Beside a chain buffer, this plate holds a driven wheel and an unloading unit out from the frame; one is needed a year. From the drive's axis, x pointing away from the frame, M8 threads wait at x -300, -160 and 20, y ±68, in the frame and in two 40 mm wide arms that end at x 50. The drive's two housings enter from above and below with 65.9 mm spigots, 6 and 4 mm long, and four M6 screws on a 77 mm circle; the chain pulls along x with 600 N, 71 mm up. Wheel posts (45 mm foot, 15.96 mm pilot, M8) stand at (-250.7, ±101.3), a rail's M6 screw at (-301.4, -115), a pillar 29.5 mm wide on M6 screws at (92.5, ±8), a sensor stand on M6 screws at (69.1, -30) and (62.3, -42.3), and a 6 mm hose drops at (75.3, 0).

Both drive housings must share one axis, so a single 66 mm bore runs right through the plate and centres the two spigots. They fill 10 mm of its depth, and 15 mm keeps them apart.

The pull tips the drive with 600 x 0.071 = 43 N m. Across the bore the plate is 174 mm wide, less 66 mm and two 6.6 mm holes, which leaves 95 mm. That gives 43,000 / (95 x 15² / 6) = 12 MPa in 6061-T6.

The outline follows what stands on it. It is 264 mm wide at the frame, for the feet of the two posts, and 174 mm wide over the arms. The nose tapers to 58 mm and ends at x 108, just beyond the pillar. A 9 mm hole lets the hose through.

Laser cutting suits this shape for a single piece. The holes are drilled and the bore and post seats routed from above in one set-up, because the chain's path depends on them; a jig would not pay for one plate a year. The plate is anodised.

The part in CadQuery (millimetres):

```python
"""Outrigger plate."""

import math
import cadquery as cq

CLEARANCE = {6: 6.6, 8: 9.0}
WIDTH = 780
TUBE = 40
HALF = TUBE / 2
ARM_OFFSET = 68
PITCH = 12.7
TEETH = 25
PITCH_R = PITCH / 2 / math.sin(math.pi / TEETH)
NEST_R = PITCH_R * math.cos(math.pi / TEETH)
STEP_ANGLE = 2 * 360 / TEETH
LOAD_X = 100
UNLOAD_X, UNLOAD_Y = 1060, 742
COLUMN = [LOAD_X + 2 * PITCH_R * k for k in range(8)]
DECK_T = 15
SUPPORT_HOLES = 604
SUPPORT = (COLUMN[6] + PITCH_R, 325)
SPIGOT_D = 16
SPIGOT_L = 4
HOUSING_SPIGOT = 66
HOUSING_PCD = 77
SHIFT_STROKE = 25
TAKE_X = UNLOAD_X + NEST_R
PILLAR_X = 1160
PILLAR_T = 15
SENSOR_STAND_R = 75
SENSOR_STAND_FOOT = 14

# Hole positions, measured from the unloader wheel
OUTRIGGER_BOLTS = [(x - UNLOAD_X, side * ARM_OFFSET) for x in (WIDTH - HALF, 900, 1080) for side in (-1, 1)]
POSTS = [(COLUMN[7] - UNLOAD_X, side * 2 * PITCH_R) for side in (1, -1)]
SUPPORT_SCREW = (SUPPORT[0] - UNLOAD_X, SUPPORT[1] + SUPPORT_HOLES / 2 - UNLOAD_Y)
PILLAR_SCREWS = [(PILLAR_X - PILLAR_T / 2 - UNLOAD_X, y) for y in (-8, 8)]
SENSOR_STAND_SCREWS = [(SENSOR_STAND_R, side * SENSOR_STAND_FOOT / 2) for side in (-1, 1)]

edge = [(WIDTH - TUBE, 132), (845, 132), (890, 87), (1110, 87), (1168, 29)]
corners = [(x - UNLOAD_X, -y) for x, y in edge] + [(x - UNLOAD_X, y) for x, y in edge[::-1]]

plate = cq.Workplane("XY").polyline(corners).close().extrude(DECK_T).edges("|Z").fillet(8)

result = (
    plate.faces(">Z")
    .workplane(origin=(0, 0, DECK_T))
    .pushPoints(OUTRIGGER_BOLTS + [(TAKE_X + SHIFT_STROKE - UNLOAD_X, 0)])
    .hole(CLEARANCE[8])
    # post seats
    .pushPoints(POSTS)
    .cboreHole(CLEARANCE[8], SPIGOT_D, SPIGOT_L + 0.5)
    # drive seat
    .pushPoints([(0, 0)])
    .hole(HOUSING_SPIGOT)
    .pushPoints([(HOUSING_PCD / 2, 0), (0, HOUSING_PCD / 2), (-HOUSING_PCD / 2, 0), (0, -HOUSING_PCD / 2)])
    .hole(CLEARANCE[6])
    # M6 thread for the support
    .pushPoints([SUPPORT_SCREW])
    .hole(6)
    .pushPoints(PILLAR_SCREWS)
    .hole(CLEARANCE[6])
    # the sensor stand faces the holder that has just been emptied
    .transformed(rotate=(0, 0, -STEP_ANGLE))
    .pushPoints(SENSOR_STAND_SCREWS)
    .hole(CLEARANCE[6])
)
```
